- Covers the front 230° of a stool's padded rim; two other panels cover the back and are sewn to its ends, 65° either side of the rear.
- Datum: centre of the seat board's underside, z up.
- Padding: inner wall at radius 146, top at z = 33, widest at radius 189.5 and z = 14, lowest at z = −13.
- Board: 352 mm disc from z = 0 to 12. The panel can be glued on top and stapled below.
- A cushion's board sits on the inner edge, with 1 mm of height left for this panel from radius 117.5 outward.
- A steel plate below reaches radius 118.
- Wiped daily with disinfectant; rubbed by clothing; must stretch round the rim without folds.
- 50,000 a year.

A surface that wipes clean and still follows a double curve calls for knit-backed faux leather. At 1 mm it also fits the height left under the cushion's board.

The panel is one band, cut flat and stretched over the rim, so the front has no seam where legs rub. It starts as a flap glued to the top of the board from radius 132, where the cushion then hides and clamps it. It runs up the inner wall, over the top, round the outside and back under the board.

The hem underneath reaches from radius 166 in to 132. These 34 mm give the upholsterer something to pull on and leave good margins on both sides of a row of staples. It stops 14 mm short of the steel plate.

At both ends the sewn allowance forms a flat welt, 5 mm wide and 0.4 mm proud.

The part in CadQuery (millimetres):

```python
"""Rim cover. The band round the front."""

from math import cos, degrees, radians, sin
import cadquery as cq

INCH = 25.4
SEAT_WIDTH = 15 * INCH
BOARD_D = 352
BOARD_T = 12
WELT, WELT_H = 5, 0.4
SKIN = 1
TRIM_R = 132
RIM_R = SEAT_WIDTH / 2 - SKIN
RIM_TOP, RIM_WAIST, RIM_BOTTOM, RIM_HEEL, WELL_R = 33, 14, -13, 181, 146
RIM_NOSE, BACK_HALF = 17, 65
HEM_R = BOARD_D / 2 - 10


def polar(r, angle, z=0):
    return cq.Vector(r * cos(radians(angle)), r * sin(radians(angle)), z)


def beside(edge, out, start=0, end=1, count=7):
    """The points and end tangents of the curve that runs so far to the left of an edge, between two fractions of it."""
    points = []
    for k in range(count + 1):
        t = start + (end - start) * k / count
        p, d = edge.positionAt(t), edge.tangentAt(t)
        points.append((p.x - d.y * out, p.y + d.x * out))
    pace = abs(end - start) * edge.Length() / count * (1 if end > start else -1)
    tangents = [(d.x * pace, d.y * pace) for d in (edge.tangentAt(start), edge.tangentAt(end))]
    return points, tangents


def curves(*rows):
    return [cq.Edge.makeBezier([cq.Vector(*p) for p in row]) for row in rows]


def rim_curves():
    """The padding's (r, z) outline: flap, tuck, inner face, nose, outer face, return, hem."""
    tuck, foot = (WELL_R - 4, BOARD_T), (WELL_R, BOARD_T + 4)
    crest, seam, heel = (RIM_R - RIM_NOSE, RIM_TOP), (RIM_R, RIM_WAIST), (RIM_HEEL, RIM_BOTTOM)
    return curves([(TRIM_R, BOARD_T), tuck],
                  [tuck, (WELL_R, BOARD_T), foot],
                  [foot, (WELL_R, foot[1] + 11), (crest[0] - 15, crest[1]), crest],
                  [crest, (crest[0] + 0.55 * RIM_NOSE, crest[1]), (seam[0], seam[1] + 10), seam],
                  [seam, (seam[0], seam[1] - 13), (heel[0] + 7, RIM_BOTTOM), heel],
                  [heel, (heel[0] - 7, RIM_BOTTOM), (HEM_R + 8, 0), (HEM_R, 0)],
                  [(HEM_R, 0), (TRIM_R, 0)])


def follow(sketch, chain):
    """Draw a chain of curves on from the current point."""
    for points, tangents in chain:
        sketch = sketch.spline(points[1:], tangents=tangents, parameters=list(range(len(points))),
                               scale=False, includeCurrent=True)
    return sketch


def radial(angle):
    return cq.Plane(origin=(0, 0, 0), xDir=polar(1, angle), normal=polar(1, angle - 90))


def rim_sweep(edges, inner, outer, start=BACK_HALF, arc=360 - 2 * BACK_HALF):
    """The layer between two distances from the outline, revolved round the front."""
    forth = [beside(e, inner) for e in edges]
    back = [beside(e, outer, 1, 0) for e in reversed(edges)]
    sketch = follow(cq.Workplane(radial(start)).moveTo(*forth[0][0][0]), forth)
    sketch = follow(sketch.lineTo(*back[0][0][0]), back)
    return sketch.close().revolve(arc, (0, 0, 0), (0, 1, 0))


WELT_ARC = degrees(WELT / RIM_R)
WELT_STARTS = (BACK_HALF, -BACK_HALF - WELT_ARC)

outline = rim_curves()
result = rim_sweep(outline, 0, SKIN)
for start in WELT_STARTS:
    result = result.union(rim_sweep(outline[2:5], SKIN / 2, SKIN + WELT_H, start, WELT_ARC))
```
